Covers and trays on a tracked mower are screwed to its tubular frame at seven places. Each place needs a small fixing point welded to the tube, the same part everywhere.

- The frame tube is 38 mm round. The screw's axis lies 20 mm from the tube's surface and square to the cover.
- The screw is M6, fitted from the cover's side. There is no access for a spanner behind.
- The worst place helps to hold a 27.5 kg set of batteries. In a 3 g jolt, two fixing points share 810 N, so 405 N each, along the screw.
- Engine vibration, wet grass.
- 2,100 a year.

With no access behind, the thread must be in the part itself. Plate 6 mm thick gives an M6 screw one diameter of thread, so no nut has to be welded on.

The jolt bends the tab at its weld: 405 N × 20 mm = 8.1 N m. With a width of 28 mm the section is 168 mm³ and the stress 48 MPa in S355.

The edge that meets the tube is straight, so the tab fits at any of the seven places and either way round. The other end stops 12 mm past the screw and has 8 mm corners. It is laser-cut flat and tapped before welding; the thread must be kept free of powder when the frame is coated.

CAD program (FreeCAD, mm):

```python
"""Tab. A tapped tab for a cover's screw, about that screw."""

import math
import FreeCAD as App
import Part
from FreeCAD import Vector

TAB_T = 6
TAB_DROP = 20
HALF_W = 14
BOTTOM = -12
CORNER_R = 8
HOLE_D = 6

z = -TAB_T / 2
mid = CORNER_R * (1 - math.sqrt(0.5))

# The outline, with its two lower corners rounded
top_left = Vector(-HALF_W, TAB_DROP, z)
left_end = Vector(-HALF_W, BOTTOM + CORNER_R, z)
left_mid = Vector(-HALF_W + mid, BOTTOM + mid, z)
bottom_left = Vector(-HALF_W + CORNER_R, BOTTOM, z)
bottom_right = Vector(HALF_W - CORNER_R, BOTTOM, z)
right_mid = Vector(HALF_W - mid, BOTTOM + mid, z)
right_end = Vector(HALF_W, BOTTOM + CORNER_R, z)
top_right = Vector(HALF_W, TAB_DROP, z)

outline = Part.Wire([
    Part.LineSegment(top_left, left_end).toShape(),
    Part.Arc(left_end, left_mid, bottom_left).toShape(),
    Part.LineSegment(bottom_left, bottom_right).toShape(),
    Part.Arc(bottom_right, right_mid, right_end).toShape(),
    Part.LineSegment(right_end, top_right).toShape(),
    Part.LineSegment(top_right, top_left).toShape(),
])

tab = Part.Face(outline).extrude(Vector(0, 0, TAB_T))
hole = Part.makeCylinder(HOLE_D / 2, TAB_T + 2, Vector(0, 0, z - 1))

result = tab.cut(hole)
Part.show(result)
```
